This cover keeps spray and sun off the electronics in a drone's nose; 20,000 a year. From the middle of the front beam's top (x ahead, z up), M4 threads lie at (10, ±100) and (−4, ±76), and a radio 122 mm wide rises to z 21. At x 66, z 43 the cover carries a 0.5 kg radar on three M4 screws (64 mm circle, 30 mm cable way) and its dome on four 3.5 mm tapping screws (126 mm circle); M12 antennas stand at (−23, ±168), z 53. Two 56 × 14 mm antennas stick inside, and a guard plate with M3 holes 48 mm apart sits beside each arm. The tray below meets it at z −80, with a front lip 132 mm wide that narrows to 86 mm at z −28. Arm sockets, 72 mm across, leave (0, ±175, −40) at 47 degrees to the long axis; the battery starts at x −60, its 132 mm wide plug at −22.

I mould the cover in ASA, which stands sunlight unpainted and lets the antennas inside work through it. The wall is 2.5 mm thick.

The shape must leave the mould upward. The nose's lower front leans back under itself and would lock the cover in, so that facet belongs to the tray, and the seam runs round it.

The roof lies at z 43, which clears the radio and gives radar and dome one flat seat. Bosses under it take the dome's screws. Two round pedestals lift the antennas to z 53. The four beam screws sit at the bottom of 9 mm wells, where 3 mm floors rest on the beam; the screws then clamp plastic against metal and don't pull the roof down.

The back has a 278 mm wide bay for the battery's plug, and arches let the arm sockets out. Holes that cross the mould's pull, for the guard plates, are drilled afterwards.

CAD program (CadQuery, mm):

```python
"""Nose cover. Here the nose points to -x, and the middle of the front beam's top lies at (-220, 0, 745)."""

import math
import cadquery as cq

Z = (0, 0, 1)
BOTH = (1, -1)
DRAFT = 1.5
ROOT_R = 1.2  # where the walls of a moulding meet
SHUT_OFF = 4  # draft where steel shuts on steel
CLEARANCE = {3: 3.4, 4: 4.5}


def sin(degrees):
    return math.sin(math.radians(degrees))


def cos(degrees):
    return math.cos(math.radians(degrees))


def tan(degrees):
    return math.tan(math.radians(degrees))


def toward(heading, rise):
    return (cos(heading) * cos(rise), sin(heading) * cos(rise), sin(rise))


def polar(radius, degrees, about=(0, 0)):
    return (about[0] + radius * cos(degrees), about[1] + radius * sin(degrees))


def ring_of(radius, count, about):
    return [polar(radius, 360 * k / count, about) for k in range(count)]


def upright(origin, normal):
    """A work plane through a point, square to a direction, with y up."""
    return cq.Plane(origin, cq.Vector(Z).cross(cq.Vector(normal)), normal)


WHEELBASE, ARM_Z = 2330, 705
ROTOR_XY = WHEELBASE / 2 * cos(45)
FRONT_X, BEAM_Y = -220, 175  # middles of the beams
BEAM_H = 80
BEAM_W = 40
FRAME_TOP = ARM_Z + BEAM_H / 2
FRAME_BOTTOM = ARM_Z - BEAM_H / 2
ARM_ANGLE = math.degrees(math.atan2(ROTOR_XY - BEAM_Y, ROTOR_XY - abs(FRONT_X)))
SOCKET_X = FRONT_X + BEAM_W / 2
NOSE_WALL, NOSE_R, NOSE_TOP, NOSE_BELLY, NOSE_TIP = 2.5, 8, 788, 625, (-414, 0, 717)
NOSE = [(NOSE_TIP, toward(180, 28)), (NOSE_TIP, toward(180, -17)), ((0, 0, NOSE_TOP), Z), ((0, 0, NOSE_BELLY), (0, 0, -1)),
        ((-412, 46, 717), toward(128, 7)), ((-304, 86, 786), toward(128, 38)), ((0, 86, NOSE_TOP), toward(90, 73)), ((0, 198, 745), toward(90, 2)),
        ((-416, 51, FRAME_BOTTOM), toward(128, -1.5)), ((-392, 70, 655), toward(128, -44)), ((0, 118, NOSE_BELLY), toward(90, -66))]
COVER_BACK = -166
COVER_SCREWS = [(FRONT_X + dx, s * y) for dx, y in ((-10, 100), (4, 76)) for s in BOTH]
PANEL_AT = (171, -12)
PANEL_SCREWS = [(0, s * 24) for s in BOTH]
TURRET_X = -286
TURRET_SCREWS = ring_of(63, 4, (TURRET_X, 0))
RADAR_SCREWS = ring_of(32, 3, (TURRET_X, 0))
ANTENNA_AT = (-197, 168)
ANTENNA_Z = 798
PEDESTALS = [(ANTENNA_AT[0], s * ANTENNA_AT[1]) for s in BOTH]
PEDESTAL_D = 54
ANTENNA_STUD = 12


def pegs(d, z0, z1, slope, at):
    """Round pegs of diameter d at z0, reaching to z1; they narrow on the way by the draft angle."""
    height = abs(z1 - z0)
    pull = cq.Vector(0, 0, 1 if z1 > z0 else -1)
    peg = cq.Solid.makeCone(d / 2, d / 2 - height * tan(slope), height, dir=pull)
    return cq.Workplane("XY", origin=(0, 0, z0)).pushPoints(at).eachpoint(lambda loc: peg.moved(loc), True)


def discs(d, z0, z1, at):
    return cq.Workplane("XY", origin=(0, 0, z0)).pushPoints(at).circle(d / 2).extrude(z1 - z0)


def nose_body(inset=0):
    """A body bounded by planes (point, outward normal), mirrored in y, with all edges rounded.
    With an inset it is the room inside a wall of that thickness."""
    core = cq.Workplane("XY").box(3000, 3000, 3000)
    for (x, y, z), (i, j, k) in NOSE + [((COVER_BACK, 0, FRAME_TOP), toward(0, 2))]:
        for side in BOTH if abs(j) > 1e-6 else (1,):
            normal = cq.Vector(i, side * j, k)
            plane = cq.Plane(cq.Vector(x, side * y, z) - normal * NOSE_R, normal=normal)
            core = core.cut(cq.Workplane(plane).rect(6000, 6000).extrude(6000))
    core = core.solids()
    return core.shell(NOSE_R - inset).union(core, clean=False)


def tray_side():
    """All that lies on the tray's side of the seam: the belly, and the six-sided front facet."""
    belly = cq.Workplane("XY", origin=(0, 0, FRAME_BOTTOM)).rect(1200, 800).extrude(400 - FRAME_BOTTOM)
    z0, z1 = FRAME_BOTTOM - 1, NOSE_TIP[2] - 0.5
    front = (
        cq.Workplane("YZ", origin=(-600, 0, 0))
        .polyline([(66, z0), (43, z1), (-43, z1), (-66, z0)])
        .close()
        .extrude(230)
    )
    return belly.union(front)


def battery_bay(grow=0):
    profile = cq.Sketch().rect(120, 278 + 2 * grow).vertices().fillet(8 + grow)
    return (
        cq.Workplane("XY", origin=(SOCKET_X + 59 - grow, 0, FRAME_TOP - 1))
        .placeSketch(profile)
        .extrude(NOSE_TOP + 20 - (FRAME_TOP - 1), taper=-DRAFT)
    )


def creases(body):
    """The edges above the frame's top at which two faces meet at an angle; the longest first."""
    solid = body.val()

    def sharp(edge):
        middle = edge.positionAt(0.5)
        if edge.Length() <= 0.001 or middle.z <= FRAME_TOP:
            return False
        normals = [face.normalAt(middle) for face in edge.ancestors(solid, "Face").Faces()]
        return normals[0].getAngle(normals[-1]) > math.radians(1)

    def order(edge):
        return [round(v, 1) for v in (-edge.Length(), *edge.positionAt(0.5).toTuple())]

    return body.newObject(sorted(filter(sharp, body.edges().vals()), key=order))


def cover_skin(inset=0):
    edge_r = NOSE_WALL + ROOT_R - inset
    skin = nose_body(inset).cut(battery_bay(inset))
    skin = creases(skin).fillet(edge_r)
    skin = skin.union(pegs(PEDESTAL_D - 2 * inset, FRAME_TOP - 1, ANTENNA_Z - inset, 2, PEDESTALS))
    skin = skin.edges(">Z").fillet(edge_r)
    return creases(skin).fillet(ROOT_R + inset)


def frame_notch():
    """What the frame and the front sockets take out of the cover's skirt."""
    notch = (
        cq.Workplane("XY", origin=(FRONT_X + 73.5, 0, FRAME_BOTTOM - 1))
        .rect(200, 600)
        .extrude(BEAM_H + 1, taper=SHUT_OFF)
    )
    notch = notch.union(
        cq.Workplane("XY", origin=(FRONT_X + 77, 0, FRAME_TOP))
        .pushPoints([(0, s * (BEAM_Y + 10)) for s in BOTH])
        .rect(200, 100)
        .extrude(0.5, taper=DRAFT)
    )
    arch = (
        cq.Sketch()
        .polygon([(-42, -50), (42, -50), (36, 38), (-36, 38), (-42, -50)])
        .vertices(">Y")
        .fillet(30)
    )
    for s in BOTH:
        out = toward(180 - s * ARM_ANGLE, 0)
        notch = notch.union(
            cq.Workplane(upright((FRONT_X, s * BEAM_Y, ARM_Z), out)).placeSketch(arch).extrude(120)
        )
    return notch


def panel_holes(side):
    """The panel's screw holes, square to the nose's side facet."""
    (x, y, z), (i, j, k) = NOSE[4]
    return (
        cq.Workplane(upright((x, side * y, z), (i, side * j, k)))
        .pushPoints([(u - side * PANEL_AT[0], v + PANEL_AT[1]) for u, v in PANEL_SCREWS])
        .circle(CLEARANCE[3] / 2)
        .extrude(-(NOSE_WALL + 1))
    )


room = cover_skin(NOSE_WALL).cut(pegs(14, FRAME_TOP, NOSE_TOP, -1, COVER_SCREWS))

result = (
    cover_skin()
    .cut(room)
    .cut(tray_side())
    .cut(frame_notch())
    .cut(pegs(9, FRAME_TOP + 3, NOSE_TOP + 1, -1, COVER_SCREWS))
    .union(pegs(7.5, NOSE_TOP - 1, NOSE_TOP - 13, 1, TURRET_SCREWS))
    .cut(discs(2.8, NOSE_TOP, NOSE_TOP - 14, TURRET_SCREWS))
    .cut(discs(CLEARANCE[4], FRAME_TOP, FRAME_TOP + 4, COVER_SCREWS))
    .cut(discs(CLEARANCE[4], NOSE_TOP, NOSE_TOP - 4, RADAR_SCREWS))
    .cut(discs(30, NOSE_TOP, NOSE_TOP - 4, [(TURRET_X, 0)]))
    .cut(panel_holes(1))
    .cut(panel_holes(-1))
    .cut(discs(ANTENNA_STUD + 0.5, ANTENNA_Z, ANTENNA_Z - NOSE_WALL - 2, PEDESTALS))
)
```
